- Holds a single-board computer and its power bank behind a hand-held gripper.
- Datum: midway between two M3 screws, on top of the shelves that they pass through. Millimetres.
- Screws: 49 apart, from below, reaching 12 above the shelves.
- Shelves: from 12 to 39 on each side of the middle, ending 8 behind the screws.
- Gripper's rear wall: 14 ahead, 28.2 high. A tab 41 wide and 29.4 high stands out from it to 3 ahead.
- Computer: 89 x 56, holes 58 x 49, 2.2 x 6.5 mm tapping screws, on top; a memory card lies under one end. It gives off about 4 W.
- Power bank: 92 x 31.3 x 21.8, wrapped in two bands of 2 mm foam; it must slide out sideways.
- Carried weight: about 170 g, shaken by hand.
- Indoors, up to 35 °C. 50 a year.

Stacking the computer over the power bank keeps the block to 58 mm from front to back. The bank slides into a tunnel of 34 x 24.5 mm, which squeezes its 2 mm foam to 1.35 mm and so holds it without a clip.

The computer stands on four 3 mm standoffs, two on the tunnel's roof and two on the ears. Its warmth is why I use PETG and not PLA. A window in the roof and a notch for the memory card are cut under the board.

Two ears reach forward on either side of the tab, over the screws. A brace 20 mm high stands 0.2 mm from the rear wall and stops the overhang when a shake throws it upward. The weight itself tips the brace away from the wall, and the screws hold it against the shelves' ends: 170 g, 21.5 mm behind those ends, pulls on the two screws with 1.67 N x 21.5 / 8 = 4.5 N at rest, which is little for M3. One nut drops in from above. The other slides sideways into a tapered slot, since the block is solid above it.

The part is printed on end, with the tunnel upright, so the tunnel needs no support inside. The upper ear does need support: its ramp slopes across it and not out from the block, so a level underside of 10.5 x 17.5 mm, with the ear's rounded corner beyond it, starts in mid-air. Print support under the whole ear, standing on the lower ear 36 mm below, where it is easily broken out. Leave it out only over the side nut's slot, which opens upward there and would be clogged; the ear bridges that gap of 2.8 mm.

The model, in build123d:

```python
"""Computer mount.

The origin is level with the ends of the ears, 6 mm ahead of the brief's datum; y runs to the rear, z up.
REAR_WALL_BACK, MOUNT_SCREW and MOUNT_Y count y from the gripper's own origin, 56 mm ahead of the datum.
"""

from build123d import *

ADD, CUT = Mode.ADD, Mode.SUBTRACT
SIDES = (1, -1)  # right, left
PLAY = 0.3  # between printed faces that pass each other
PRESS = 0.08  # by which a nut is wider than its pocket
LEAD_IN = 0.4
EDGE = 0.6
M3_HOLE = 3.3
M3_POCKET = 5.8
M3_NUT = (5.5, 2.4)
TAP_PILOT = 1.7
REAR_WALL_BACK = 42
MOUNT_SCREW = (24.5, 56)
MOUNT_Y, MOUNT_X, MOUNT_L, MOUNT_H, EAR_L, EAR_R = 50, (-39, 33.5), 58, 29, 16.5, 6
TUNNEL_Y, TUNNEL_Z = (22, 56), (2, 26.5)
COMPUTER_HOLES, COMPUTER_AT, STANDOFF_D, STANDOFF_H = (58, 49), (-3, 29), 6.5, 3  # Raspberry Pi hole pattern
MOUNT_NUT_Z, RAMP, BRACE = 8.6, (-28, 17.5), (3, 20)  # ramp: x of its top, z of its foot; brace: thick, high
MOUNT_WINDOW, CARD_NOTCH = ((-28.5, 12.5), (28.5, 47)), (23, (8, 31))
LEAD_SLOT_X, LEAD_SLOT_Z = (-6, 3.5), (5, 12.5, 18)


def both(*points):
    """The points, and their mirror images on the left."""
    return [(s * x, y) for x, y in points for s in SIDES]


def corners(pattern):
    return [(s * pattern[0] / 2, t * pattern[1] / 2) for t in SIDES for s in SIDES]


def outline(*points):
    """A polygon; a third number rounds that corner."""
    with BuildSketch() as sketch:
        Polygon(*[p[:2] for p in points], align=None)
        for x, y, radius in (p for p in points if len(p) == 3):
            fillet(sketch.vertices().sort_by_distance((x, y, 0))[0], radius)
    return sketch.sketch


def block(x, y, z, mode=ADD):
    """A box between two values on each axis."""
    with Locations(tuple(sum(v) / 2 for v in (x, y, z))):
        Box(*(abs(v[1] - v[0]) for v in (x, y, z)), mode=mode)


def rounds(places, d, z, mode=ADD, plane=Plane.XY):
    """Bosses or bores between two heights."""
    with Locations(*[plane * Pos(*p, sum(z) / 2) for p in places]):
        Cylinder(d / 2, abs(z[1] - z[0]), mode=mode)


def cones(places, d, z, mode=CUT, plane=Plane.XY):
    """Countersinks and lead-ins: diameter d[0] at the lower height z[0], d[1] at z[1]."""
    with Locations(*[plane * Pos(*p, sum(z) / 2) for p in places]):
        Cone(d[0] / 2, d[1] / 2, z[1] - z[0], mode=mode)


def lead_in(places, d, z, up=True, plane=Plane.XY):
    """The chamfer on a bore's upper or lower mouth."""
    wide = d + 2 * LEAD_IN
    cones(places, (d, wide) if up else (wide, d), (z - LEAD_IN, z) if up else (z, z + LEAD_IN), plane=plane)


def hexagons(places, flats, z, mode=CUT, plane=Plane.XY):
    """Nut pockets and sockets, with their corners along x."""
    with BuildSketch(plane.offset(min(z))) as sketch:
        with Locations(*places):
            RegularPolygon(flats / 2, 6, major_radius=False)
    extrude(sketch.sketch, abs(z[1] - z[0]), mode=mode)


def nut_pockets(places, size, seat, mouth, plane=Plane.XY):
    """Wide at the mouth, and tight where the nut sits: pushed home, it stays there."""
    flats, height = size
    way = 1 if mouth > seat else -1
    tight = seat + way * min(height, abs(mouth - seat) - LEAD_IN)
    wide = tight + way * LEAD_IN
    hexagons(places, flats - PRESS, (seat, tight), plane=plane)
    for place in places:
        with BuildSketch() as narrow:
            RegularPolygon((flats - PRESS) / 2, 6, major_radius=False)
        with BuildSketch() as open_end:
            RegularPolygon((flats + PLAY) / 2, 6, major_radius=False)
        loft([plane * Pos(*place, z) * sketch.sketch for z, sketch in ((tight, narrow), (wide, open_end))], mode=CUT)
    if abs(mouth - wide) > 0.01:
        hexagons(places, flats + PLAY, (wide, mouth), plane=plane)


def edges_at(part, z):
    return part.edges().filter_by_position(Axis.Z, z - 0.01, z + 0.01).filter_by(lambda e: e.bounding_box().size.Z < 0.01)


def circles_at(part, z, d):
    return edges_at(part, z).filter_by(GeomType.CIRCLE).filter_by(lambda e: abs(2 * e.radius - d) < 0.01)


COMPUTER_POSTS = [(COMPUTER_AT[0] + x, COMPUTER_AT[1] + y) for x, y in corners(COMPUTER_HOLES)]

left, right = MOUNT_X
x, y = MOUNT_SCREW[0], MOUNT_SCREW[1] - MOUNT_Y
inner = x - EAR_R
with BuildPart() as part:
    extrude(outline((left, 0), (-inner, 0, EAR_R), (-inner, EAR_L), (inner - 1, EAR_L), (inner - 1, 0, EAR_R), (right, 0), (right, MOUNT_L), (left, MOUNT_L)), MOUNT_H)
    chamfer(edges_at(part, 0).sort_by(Axis.Y)[-1], 1.6)
    extrude(Plane.XZ * outline((RAMP[0], MOUNT_H), (-inner, RAMP[1]), (-inner, MOUNT_H)), -EAR_L, mode=CUT)
    block((right - BRACE[0], right), (REAR_WALL_BACK + 0.2 - MOUNT_Y, 1), (0, BRACE[1]))  # braces against the rear wall
    block((CARD_NOTCH[0], right), CARD_NOTCH[1], (TUNNEL_Z[1] - 0.5, MOUNT_H), CUT)  # clears the memory card
    block(*MOUNT_WINDOW, (TUNNEL_Z[1], MOUNT_H), CUT)
    block((LEAD_SLOT_X[0], right), (TUNNEL_Y[1], MOUNT_L), LEAD_SLOT_Z[1:], CUT)
    block(LEAD_SLOT_X, (TUNNEL_Y[1], MOUNT_L), LEAD_SLOT_Z[:2], CUT)
    rounds(COMPUTER_POSTS, STANDOFF_D, (MOUNT_H - 2, MOUNT_H + STANDOFF_H))
    fillet(circles_at(part, MOUNT_H + STANDOFF_H, STANDOFF_D), EDGE)
    rounds(COMPUTER_POSTS, TAP_PILOT, (MOUNT_H - 2.5, MOUNT_H + STANDOFF_H), CUT)
    lead_in(COMPUTER_POSTS, TAP_PILOT, MOUNT_H + STANDOFF_H)
    (fore, aft), (floor, roof) = TUNNEL_Y, TUNNEL_Z
    extrude(Plane.YZ * outline((fore, floor), (aft, floor, 2), (aft, roof, 2), (fore, roof)), -left, both=True, mode=CUT)  # takes the power bank
    nut = (MOUNT_NUT_Z, MOUNT_NUT_Z + 2.8)
    rounds(both((x, y)), M3_HOLE, (0, 15), CUT)
    nut_pockets([(-x, y)], M3_NUT, *nut)
    hexagons([(x, y)], M3_NUT[0] - PRESS, nut)
    rounds([(-x, y)], 6.8, (nut[1], MOUNT_H), CUT)
    way_in = outline((inner - 1, y - M3_POCKET / 2 - LEAD_IN), (x, y - (M3_NUT[0] - PRESS) / 2), (x, y + (M3_NUT[0] - PRESS) / 2), (inner - 1, y + M3_POCKET / 2 + LEAD_IN))
    extrude(Pos(Z=nut[0]) * way_in, nut[1] - nut[0], mode=CUT)  # the second nut is pushed in from the side

result = part.part
```
